A hand lever at the front edge of a balance trainer's table chooses how far the frame may sway. It turns a disc that pulls two wires, and a sprung bolt inside it drops into a notched quadrant.

Radii are from the disc's pivot.

- Disc: 6 mm steel, with a 22 mm wide tab out to 94 mm. The lever lies along the tab's rear face.
- Quadrant rim: 62 mm; the lever must stay outside it.
- Bolt: body 10 mm in diameter and 20 mm long, drawn back 6 mm. Its spring is 8 mm outside and takes 35 mm behind the bolt.
- An M6 rod joins the bolt to a 25 mm ball knob at the outer end; pulling the ball frees the bolt.
- The wires pull 142 N together at 46 mm. The hand should need no more than 50 N.
- 300 a year.

The wires ask for 142 × 0.046 = 6.5 N m. The lever starts at 63 mm, just clear of the quadrant, and is 103 mm long, which puts the ball's centre at 176 mm. That takes 37 N and leaves 13 N for friction, which needs a test.

It is a turned S235 bar, 15 mm in diameter, and hollow in three steps. A 10.1 mm bore, 26 mm deep, holds the bolt and its 6 mm stroke. An 8.5 mm bore runs on to 55 mm for the spring, and its end is the spring's seat. From there a 6.5 mm hole lets the rod through.

The first 31 mm lie on the tab, where the lever is welded. Just beyond, 50 N at the ball gives 4.1 N m and about 14 MPa. The wall is 2.4 mm round the bolt, enough to weld to.

The last 16 mm taper to 10 mm, so that the lever runs into the ball.

The part in CadQuery (millimetres):

```python
"""Selector lever. Hollow for the sprung bolt, which a pull on the ball draws out of the quadrant

z = 0 at its inner end, 63 mm from the disc's pivot; z runs outward to the ball."""

import cadquery as cq

LEVER_D = 15
LEVER_L = 103
LATCH_D = 10
LATCH_L = 20
LATCH_TRAVEL = 6
LATCH_SPRING_D = 8
LATCH_SPRING_L = 35


def bore(d, depth):
    """A flat-ended bore from the inner end."""
    return cq.Workplane("XY").circle(d / 2).extrude(depth)


LATCH_ROOF = LATCH_L + LATCH_SPRING_L

lever = (
    cq.Workplane("XZ")
    .polyline([(0, 0), (LEVER_D / 2 - 1, 0), (LEVER_D / 2, 1), (LEVER_D / 2, LEVER_L - 16), (5, LEVER_L), (0, LEVER_L)])
    .close()
    .revolve(360, (0, 0, 0), (0, 1, 0))
    .cut(bore(6.5, LEVER_L))
    .cut(bore(LATCH_D + 0.1, LATCH_L + LATCH_TRAVEL))
    .cut(bore(LATCH_SPRING_D + 0.5, LATCH_ROOF))
)

result = lever
```
